A pool cleaner's hose plugs onto this piece, which sits on a hollow 45 mm ball of ASA and must turn all round and lean 17°. Take the ball's centre as origin, z up. The ball is open at the top, above z 10. A closed acetal ring, 48 mm across but 47.6 mm above z -3.5, fills the socket's lower end from z -9 to -1 and snaps under the ball; it is welded in by a step 2 mm high at z -5.5 to -3.5. The hose end needs a 1½ in taper: 38 mm at the tip, widening to 39.4 mm over 40 mm, with a 32 mm bore. Behind, a pool pole hooks on by a ¼ in pin, 43 mm from the axis. Hose or pole may lift the cleaner with 100 N. The piece sees chlorinated water and sun, and the maker's moulds allow two side slides; 30,000 a year.

The socket turns on the ball without grease, so I mould it in acetal, which slides well on wet ASA. It must be a black, UV-stabilised copolymer: plain acetal cracks in the sun, and pool chlorine attacks the homopolymer sooner. Its seat has a radius of 22.65 mm, 0.15 mm more than the ball's.

Above the seat the body narrows into the hose taper, whose wall is 3 mm at the tip. The 100 N pull hardly loads it: on about 330 mm² it is 0.3 MPa. The skirt below is left open for the ring. Its bore steps in to 47.2 mm above z -5.5, 0.8 mm less than the ring's diameter, where the weld has to melt. That gives the 0.4 mm a side that a shear weld of this size needs. A bore of 47.8 mm would let in the ring's 47.6 mm upper part, but it would leave only 0.1 mm a side, and moulding tolerances could use that up and leave the ring loose. So I ask the ring's designer to make it 46.9 mm across above z -3.5, so that it still enters. The 300 mm² seam also sees 0.34 MPa from a straight pull. The pole pulls 43 mm off the axis, which adds up to 4.3 N m once the socket has leaned as far as it can; that is 1.23 MPa more at the worst point of the seam, 1.6 MPa in all, and still little for acetal.

Two lugs behind, each 2.7 mm thick at the pin's height, take the pole's pin in 6.5 mm eyes. The two slides form their outsides and pierce the eyes, while a blade of the mould makes the gap between them, 3.1 mm wide at the pin. Three gates feed the tip of the taper, so the plastic flows evenly round it.

The part in CadQuery (millimetres):

```python
"""Swivel socket. Sits on the ball, whose centre is the origin; hose spigot above, pole lugs behind, and in the skirt the step of a shear weld."""

import math
import cadquery as cq

DRAFT = 0.75
SLOPE = math.tan(math.radians(DRAFT))
BALL_R = 22.5
BALL_NECK_R = 18.5
SOCKET_R, SOCKET_SKIRT, SEAT_R = 25.6, 9, BALL_R + 0.15
RETAINER_R = 24
RETAINER_TOP = -1
WELD_TOP, WELD_L, WELD_GRIP = -3.5, 2, 0.8  # the retainer's shear weld, and what melts off its diameter
WELD_R = RETAINER_R - WELD_GRIP / 2
SPIGOT_D, SPIGOT_TIP_D, SPIGOT_TOP, SPIGOT_BORE = 39.4, 38, 58, 32  # 1 1/2 in pool hose taper
SPIGOT_ROOT = 18
EYE_Y, EYE_Z, EYE_R, EYE_D, CHEEK_T, CHEEK_GAP, CHEEK_ROOT = 43, 4, 7, 6.5, 3, 2.8, 9


def drafted(rise):
    return abs(rise) * SLOPE


def polar(r, degrees):
    return r * math.cos(math.radians(degrees)), r * math.sin(math.radians(degrees))


def spigot_r(z):
    return (SPIGOT_D + (SPIGOT_TIP_D - SPIGOT_D) * (z - SPIGOT_ROOT) / (SPIGOT_TOP - SPIGOT_ROOT)) / 2


bore, throat, step = SPIGOT_BORE / 2, SPIGOT_BORE / 2 + 0.55, WELD_TOP - WELD_L

# side view of a pole lug, with its eye
cheek = (
    cq.Workplane("YZ")
    .moveTo(BALL_NECK_R, EYE_Z - CHEEK_ROOT - 2)
    .lineTo(EYE_Y, EYE_Z - EYE_R)
    .threePointArc((EYE_Y + EYE_R, EYE_Z), (EYE_Y, EYE_Z + EYE_R))
    .lineTo(BALL_NECK_R, EYE_Z + CHEEK_ROOT - 1)
    .close()
    .moveTo(EYE_Y, EYE_Z)
    .circle(EYE_D / 2)
    .extrude(10, both=True)
)

# one lug, drafted on both sides and cleared for the ball and the retainer
inner, outer = CHEEK_GAP / 2, CHEEK_GAP / 2 + CHEEK_T
lean = drafted(SPIGOT_ROOT + SOCKET_SKIRT)
lug = (
    cq.Workplane("XZ")
    .polyline([
        (inner, -SOCKET_SKIRT),
        (outer, -SOCKET_SKIRT),
        (outer - lean, SPIGOT_ROOT),
        (inner + lean, SPIGOT_ROOT),
    ])
    .close()
    .extrude(-2 * EYE_Y)
    .intersect(cheek)
    .cut(cq.Workplane("XY").sphere(SEAT_R + 1))
    .cut(cq.Workplane("XY").circle(RETAINER_R + 0.5).extrude(-SOCKET_SKIRT))
)

socket = (
    cq.Workplane("XZ")
    .moveTo(RETAINER_R + 0.2, -SOCKET_SKIRT)
    .lineTo(SOCKET_R, -SOCKET_SKIRT)
    .lineTo(SOCKET_R - drafted(EYE_Z + SOCKET_SKIRT), EYE_Z)
    .threePointArc((SOCKET_R - 1.8, EYE_Z + 7.5), (SPIGOT_D / 2, SPIGOT_ROOT))
    .lineTo(spigot_r(SPIGOT_TOP - 1), SPIGOT_TOP - 1)
    .lineTo(SPIGOT_TIP_D / 2 - 0.6, SPIGOT_TOP)
    .lineTo(bore, SPIGOT_TOP)
    .lineTo(throat, math.sqrt(SEAT_R ** 2 - throat ** 2))
    .threePointArc(polar(SEAT_R, 25), (SEAT_R, 0))
    .lineTo(SEAT_R + 0.05, RETAINER_TOP)
    .lineTo(WELD_R - drafted(step - RETAINER_TOP), RETAINER_TOP)
    .lineTo(WELD_R, step)
    .lineTo(RETAINER_R + 0.1, step - WELD_GRIP)
    .close()
    .revolve(360, (0, 0, 0), (0, 1, 0))
    .union(lug)
    .union(lug.mirror("YZ"))
)

result = socket
```
